A cement mixer's drum turns on this fixed shaft, which stands in the boss of a tilting yoke. Heights are from the boss's mouth.

- Socket: bore 30 mm, greased. Shims carry the shaft's end at −75 mm; an M12 bolt from below enters it by 21.5 mm. It must drop in by hand.
- The drum's bearing cup begins at +5 mm.
- Lip seal for a 40 mm shaft, from +29 to +36 mm; it is pushed on from below.
- Two 6206 bearings (30 × 62 × 16) on the shaft, from +42.5 and +115 mm, with a loose spacer between. They clear a fillet of 1 mm at most.
- The cup's closed end is at +138 mm.
- The drum may hang mouth down, so the bearings must be held on.
- Load: 3,400 N from batch and drum, at worst square across the shaft at +269 mm.
- 3,000 a year.

Bending rules this part. At the bearing shoulder it is 3,400 × 227 mm = 770 Nm. A 30 mm seat has 2,650 mm³, so 291 MPa before the notch. The bearing allows only a 1 mm fillet, which I estimate raises this up to 2.4 times, to about 700 MPa. That rules out plain carbon steel; I use 42CrMo4. Bar thick enough for the 40 mm collar has a yield of about 650, so the fillet may yield locally under the worst load. That needs a test.

At the boss there is freedom, so the 29.8 mm stub runs out to the 40 mm collar by a 20 degree taper with a 10 mm radius. The same taper leads the seal's lips on. The stub's 0.2 mm of play lets it drop into the socket.

The upper end has a groove for a standard 30 mm circlip, which holds the bearings when the drum hangs. The lower end is tapped M12, 28 mm deep. The shaft is turned from both ends; the seal's track and the bearing seat with its fillet are ground. It is then blackened.

The part in CadQuery (millimetres):

```python
"""Drum shaft. The stub stands on its end in the boss. The origin is where it tapers out to the collar, on which the lip seal runs; it lies 5 mm above the boss's mouth."""

from math import radians, tan
import cadquery as cq

BOSS_LOW = 570
BOSS_RECESS = (32, 10)
BOSS_FLOOR = 8
HUB_BEARING = (30, 62, 16, 40.3)  # 6206: bore, outside, width, outside of the inner ring
HUB_SEAL, SEAL_LEAD = (40, 62, 7), 20  # DIN 3760 AS, and the angle of the lead-in for its lips
CUP_Z = 671
CUP_SEAT = 126
CUP_GROOVE_AT = 35
BORE_GROOVE, HUB_GROOVE = (65, 2.15), (28.6, 1.6)  # DIN 472 62 and DIN 471 30
HUB_BEARING_Z = (CUP_Z + CUP_GROOVE_AT + BORE_GROOVE[1] + 0.3, CUP_Z + CUP_SEAT - HUB_BEARING[2])
SHIM, SHIMS = (20, 28, 1), 3  # under the shaft's end, in the greased socket; more or fewer set how deep the drum's ring gear meshes with its pinion
SHAFT_STUB, STUB_PLAY, SHAFT_TAP, SHAFT_DRILL, SHAFT_END = 80, 0.2, 28, 33, 5
STUB_FILLET, SEAT_FILLET = 10, 1  # where the batch bends the shaft most; the second is the largest that a 6206 clears
SHIM_Z = BOSS_LOW + BOSS_RECESS[1] + BOSS_FLOOR
SHAFT_Z = SHIM_Z + SHIMS * SHIM[2] + SHAFT_STUB
SEAT_TIGHT = 0.01

SHAFT_COLLAR, SHAFT_GROOVE_AT = HUB_BEARING_Z[0] - SHAFT_Z, CUP_Z + CUP_SEAT - SHAFT_Z + 0.1
SHAFT_TOP = SHAFT_GROOVE_AT + SHAFT_END

stub, collar, seat = (HUB_BEARING[0] - STUB_PLAY) / 2, HUB_SEAL[0] / 2, (HUB_BEARING[0] + SEAT_TIGHT) / 2
taper = (collar - stub) / tan(radians(SEAL_LEAD))
shaft = (
    cq.Workplane("XZ")
    .polyline([(0, -SHAFT_STUB), (stub, -SHAFT_STUB), (stub, 0), (collar, taper), (collar, SHAFT_COLLAR), (seat, SHAFT_COLLAR), (seat, SHAFT_TOP), (0, SHAFT_TOP)])
    .close()
    .revolve(360, (0, 0, 0), (0, 1, 0))
)
for radius, z, size in ((stub, 0, STUB_FILLET), (seat, SHAFT_COLLAR, SEAT_FILLET)):
    shaft = (
        shaft.edges("%CIRCLE")
        .filter(lambda e: abs(e.Center().z - z) < 0.01 and abs(e.radius() - radius) < 0.01)
        .fillet(size)
    )
shaft = shaft.faces("<Z or >Z").edges().chamfer(1)

groove = (
    cq.Workplane("XY", origin=(0, 0, SHAFT_GROOVE_AT))
    .circle(HUB_SEAL[0] / 2)
    .circle(HUB_GROOVE[0] / 2)
    .extrude(HUB_GROOVE[1])
)
end = cq.Workplane("XY", origin=(0, 0, -SHAFT_STUB))
shaft = (
    shaft.cut(groove)
    .cut(end.circle(12 / 2).extrude(SHAFT_TAP))  # tapped M12
    .cut(end.circle(10.2 / 2).extrude(SHAFT_DRILL))
)

result = shaft
```
